The middle finger of a soft cosmetic hand should keep the curl that the wearer gives it with the other hand. This part lies inside the finger's foam and holds the pose.

Coordinates start at the wrist's centre: x toward the little finger, y toward the back of the hand, z toward the fingertips. A metal anchor ends at z = 52 mm. It can be drilled for this part at x 0, y 4.2, down to z = 42 mm, with up to 3 mm of diameter. The finger's centreline passes the knuckle at (5, 14.5, 97), the middle joint at (7, 8, 143) and the last joint at (-2, -19, 176). The fingertip ends at z = 188 mm, in a soft skin that must not be pierced. Posing should take no more than 10 N at the tip. Sweat may reach the foam; 200 hands are made yearly.

It has to bend by hand and then stay bent, so soft wire does the job without any joint. Annealed 304 stainless resists sweat inside the foam.

Diameter decides the feel. A 2 mm wire folds at about d³/6 x 230 MPa = 0.3 Nm. The fingertip is some 57 mm from the middle joint, so that takes roughly 5 N, plus what the foam adds. A 3 mm wire would need about 18 N, over the limit.

The wire is bent to follow the finger's centreline, so that it has foam all round. It sits 10 mm deep in the anchor and runs straight for about another 7 mm, which keeps the first bend out of the hole's mouth. Each bend has a radius of 4 mm on the centreline, twice the wire's diameter. The wire stops at the last joint, 12 mm short of the fingertip, so its cut end stays away from the skin.

The model, in CadQuery:

```python
"""Middle wire.

The origin is the wrist's centre and x runs toward the little finger, as in the brief. But y runs toward the palm and z toward the forearm, so both have the opposite sign to the brief's.
"""

import math
import cadquery as cq

DIGITS = {
    "thumb": ([(-20, -20, -3, 9, 9), (-38, -30, -4, 14, 13), (-56, -39, -6, 16.5, 15), (-74, -45, -9, 14.5, 14), (-100, -48, -14, 11.5, 11), (-118, -47.5, -19, 11.5, 10.5), (-128, -48, -22.5, 10, 9)], -140),
    "index": ([(-62, -20, 7, 9, 8), (-95, -22, 12, 13, 12.5), (-114, -20.5, 12, 12, 11.5), (-142, -20, 6, 11.3, 10.5), (-161, -21.5, -7, 10.5, 9.5), (-173, -23.5, -19, 9.3, 8.5)], -185),
    "middle": ([(-62, 2, 9, 9, 8), (-97, 5, 14.5, 12.5, 12.5), (-116, 6.5, 14, 11, 11.5), (-143, 7, 8, 11, 10.5), (-163, 2.5, -6, 10, 9.5), (-176, -2, -19, 9, 8.5)], -188),
    "ring": ([(-62, 19, 7, 8, 8), (-95, 24, 12, 11, 11.5), (-115, 27, 10.5, 8.3, 10.5), (-139, 27.5, 3, 8.2, 9.5), (-156, 24, -10, 8, 9), (-167, 19.5, -21, 7.3, 8)], -177),
    "little": ([(-50, 27, 1, 8, 8), (-80, 36.5, 4, 11, 11), (-102, 41.5, 3, 8.3, 9.5), (-120, 43.3, -2, 6.6, 8.5), (-134, 43.3, -10, 6.4, 8), (-143, 42.5, -17, 6.1, 7.5)], -151),
}
ANCHOR_L = 62
ANCHOR_PROUD = 10
WIRE_D, WIRE_CIRCLE_R, WIRE_SEAT, WIRE_FREE, WIRE_BEND_R = 2, 4.2, 10, 8, 4  # soft wires, by which the digits are posed


def sind(angle):
    return math.sin(math.radians(angle))


def cosd(angle):
    return math.cos(math.radians(angle))


WIRE_HOLES = {name: (WIRE_CIRCLE_R * sind(72 * k), -WIRE_CIRCLE_R * cosd(72 * k)) for k, name in enumerate(DIGITS, -2)}


def wire_path(name):
    """The corners of a digit's wire, from the anchor to the last joint."""
    stations, end = DIGITS[name][0], ANCHOR_PROUD - ANCHOR_L
    joints = [stations[k] for k in ((3, 6) if name == "thumb" else (1, 3, 5))]
    return [(*WIRE_HOLES[name], end + WIRE_SEAT), (*WIRE_HOLES[name], end - WIRE_FREE), *[(x, -height, z) for z, x, height, *_ in joints]]


name = "middle"

corners = wire_path(name)
path = cq.Wire.makePolygon([cq.Vector(*corner) for corner in corners]).fillet(WIRE_BEND_R)
wire = cq.Workplane("XY", origin=corners[0]).circle(WIRE_D / 2).sweep(cq.Workplane(obj=path))

result = wire
```
